- Five of these hold an upright mounting sheet inside a shallow box, three from the floor and two from the roof.
- Datum: the box's front face (depth) and the inner face of floor or roof (height).
- Floor and roof have 3.4 mm holes at depth 13; M3 screws come from outside.
- The mounting sheet is 1.5 mm thick, its front face at depth 5.5. Its edge starts about 13 mm up. It goes in last, from the open back, and is screwed from there.
- The box's front sheet ends at depth 1.2.
- At the back a lip stands up 10.8 mm and must not block the screwdriver.
- Sheet, boards and valves weigh about 4 kg in all; the box swings by hand.
- 1,000 a year.

The screw from the open back ends in front of the upright leg, where nobody can hold a nut, and the foot's nut would have to be held with a spanner over the lip. Each leg therefore gets a 4.2 mm hole for a pressed-in M3 clinch nut, of the hardened kind made for stainless sheet: an ordinary one is too soft to bite into 304.

The angle is 1.5 mm stainless 304, 16 mm wide, laser-cut and bent once. One simple shape serves floor and roof, turned over. Its upright leg is 27 mm high and puts its rear face at depth 5.5, where the mounting sheet bears. The nut sits on the leg's front, where 1.3 mm remain to the box's front sheet.

I set the upper hole at height 21. That is 8 mm inside the mounting sheet's edge, and a screw head there clears the lip's height by some 7 mm, so the screwdriver goes in straight. The foot runs back to depth 19, which leaves 6 mm beyond its hole. Four kilograms on five angles is 8 N each.

CAD program (FreeCAD, mm):

```python
"""Chassis angle."""

import math

import FreeCAD as App
import Part
from FreeCAD import Vector

DOWN = Vector(0, 0, -1)
RIGHT = Vector(1, 0, 0)
BACK = Vector(0, 1, 0)

CLINCH = {3: (4.2, 6.3, 1.5)}  # hole, diameter, height
PANEL_T = 1.5
CHASSIS_Y = 7
ANGLE_Y, ANGLE_REACH = 13, 21
WIDTH = 16


def folded(back, front, top, t, width):
    """Upright and foot of sheet of thickness t, bent at an inside radius of t."""
    x = -width / 2
    bend_y, bend_z = back + 2 * t, 2 * t

    def bend(radius):
        d = radius * math.sqrt(0.5)
        return Part.Arc(
            Vector(x, bend_y - radius, bend_z),
            Vector(x, bend_y - d, bend_z - d),
            Vector(x, bend_y, bend_z - radius),
        ).toShape()

    foot = Part.makePolygon([
        Vector(x, bend_y, 0),
        Vector(x, front, 0),
        Vector(x, front, t),
        Vector(x, bend_y, t),
    ])
    upright = Part.makePolygon([
        Vector(x, back + t, bend_z),
        Vector(x, back + t, top),
        Vector(x, back, top),
        Vector(x, back, bend_z),
    ])
    profile = Part.Wire([bend(2 * t), *foot.Edges, bend(t), *upright.Edges])
    return Part.Face(profile).extrude(RIGHT * width)


back = CHASSIS_Y - 2 * PANEL_T
angle = folded(back, ANGLE_Y + 6, ANGLE_REACH + 6, PANEL_T, WIDTH)

# Holes for the clinch nuts
nut_holes = [
    Part.makeCylinder(CLINCH[3][0] / 2, PANEL_T, Vector(0, ANGLE_Y, PANEL_T), DOWN),
    Part.makeCylinder(CLINCH[3][0] / 2, PANEL_T, Vector(0, back, ANGLE_REACH), BACK),
]
for hole in nut_holes:
    angle = angle.cut(hole)

result = angle
Part.show(result)
```
